Please design the rail that carries one long side of a bench seat, on a covered terrace. Datum: the floor below the rail's middle, X along the rail.

- Legs, 60 mm round, stand at x = ±570. Each has a flat at x = ±543, 26 mm wide, z = 312.5 to 369.5.
- In each flat is a 30 mm hole centred at z = 329, its floor at x = ±590, its mouth rounded out to 34 mm.
- Thirteen seat slats, 50 mm wide at 81.5 mm pitch, rest on the rail at z = 367. Their 2 mm nails enter up to 6 mm either side of its centreline and reach down to z = 345.

The worst loads are 1,200 N at mid-length, or two of 1,200 N, each 258 mm from a leg's flat. With a push along the bench, the second puts about 180 N m into an end joint. Quantity: 600 a year.

The rail is a 56 mm pole turned from mature teak, which suits damp air without a coat. At mid-length 1,200 x 1,086 / 4 = 326 N m gives about 20 MPa, against 80 MPa for mature teak.

The slats need a flat. Planed 26 mm above the axis, it is 21 mm wide at the middle and still 16 mm under the outermost slats, so every nail enters it. That puts the axis at z = 341 and the leg's hole 12 mm lower, so the tenons are cut off-centre. They are routed end on, both set from the flat.

Each tenon is 29.8 mm across and 46 mm long. In a young pole, at 53 MPa, it would carry about 138 N m, nearly a quarter short of the worst load; the hole allows no thicker one. The rail is therefore turned from mature teak, straight-grained and without knots in or near the tenons: at 80 MPa, the handbook figure for such wood when green, the same tenon carries about 208 N m. Grain that slopes 1 in 10 would take a fifth off that, and the tenon would fall short again, so the slope is held to 1 in 20, which leaves about 193 N m.

From x = 330 outward the sides are shaved, down to 36 mm at the shoulder. A full-width end would stand 16 mm clear of the round leg at its sides. A recess near each end takes a nail driven at 45 degrees to back up the glue.

CAD program (CadQuery, mm):

```python
"""Long rail. The origin is on the pole's axis at mid-length, 341 mm above the floor."""

import cadquery as cq

LEG_D = 60  # legs are straight, without the knots and crooks that differ from branch to branch
SPAN_X = 1140
RAIL_D = 56  # turned from mature teak, its grain within 1 in 20, without knots in or near the tenons
TAPER_X, TAPER_W = 330, 40  # a long rail's sides are shaved from here to this width at the leg; it keeps its depth
NOSE_L, NOSE_EASE = 4, 2  # its eased end
LONG_BED = 26
LONG_JOINT = (30, 50)
LONG_DROP = 12  # a long rail's tenon lies this far below its axis, to meet the leg's hole
SPOT_DEPTH = 3
GLUE_GAP, TIP_GAP = 0.2, 1  # off a tenon's diameter and length
COVE_R = 2  # a tenon's root and tip, and a mortise's mouth
RECESS_D = 4.5
RECESS_DEPTH = 2.5
TOE_BACK = 8


def tenon(span, post_d, joint, sunk=SPOT_DEPTH, tip_gap=TIP_GAP):
    """Radius, root and tip of a tenon, from the middle of a pole that spans two posts."""
    drill, depth = joint
    face = (span - post_d) / 2
    return (drill - GLUE_GAP) / 2, face + sunk, face + depth - tip_gap


LONG_TENON = tenon(SPAN_X, LEG_D, LONG_JOINT)
LONG_TAPER = [(TAPER_X, 0, 0, RAIL_D, RAIL_D), (LONG_TENON[1] - NOSE_L, 0, 0, TAPER_W, RAIL_D),
              (LONG_TENON[1], 0, -NOSE_EASE, TAPER_W - 2 * NOSE_EASE, RAIL_D - 2 * NOSE_EASE)]
LONG_PINS = [cq.Plane(origin=(side * (LONG_TENON[1] - TOE_BACK), 0, LONG_BED), xDir=(0, 1, 0), normal=(-side, 0, 1))
             for side in (-1, 1)]


def tenon_waste(r, root, tip):
    """What is cut away round the tenons at both ends of a pole along X."""
    return (
        cq.Workplane("XY")
        .moveTo(tip, 0)
        .lineTo(tip + 1, 0)
        .lineTo(tip + 1, RAIL_D)
        .lineTo(root, RAIL_D)
        .lineTo(root, r + COVE_R)
        .tangentArcPoint((root + COVE_R, r), relative=False)
        .lineTo(tip - COVE_R, r)
        .tangentArcPoint((tip, r - COVE_R), relative=False)
        .close()
        .revolve(360, (0, 0, 0), (1, 0, 0))
        .mirror("YZ", union=True)
    )


def across(x, y, z):
    """A workplane square to the rail, with its local x upwards."""
    return cq.Workplane(cq.Plane(origin=(x, y, z), xDir=(0, 0, 1), normal=(1, 0, 0)))


r, root, tip = LONG_TENON
sections = [across(x, y, z).ellipse(height / 2, width / 2).val() for x, y, z, width, height in LONG_TAPER]
rail = (
    cq.Workplane("YZ")
    .newObject([cq.Solid.makeLoft(sections, True)])
    .faces(">X")
    .wires()
    .toPending()
    .extrude(tip - root)
    .mirror("YZ", union=True)
    .union(across(-TAPER_X, 0, 0).circle(RAIL_D / 2).extrude(2 * TAPER_X))
    .cut(tenon_waste(r, root, tip).translate((0, 0, -LONG_DROP)))
    .cut(cq.Workplane("XY", origin=(0, 0, LONG_BED)).box(2 * tip, 2 * RAIL_D, RAIL_D, centered=(True, True, False)))
)

# Shallow holes for the joint nails' heads.
for pin in LONG_PINS:
    rail = rail.cut(cq.Workplane(pin).circle(RECESS_D / 2).extrude(RECESS_DEPTH, both=True))

result = rail
```
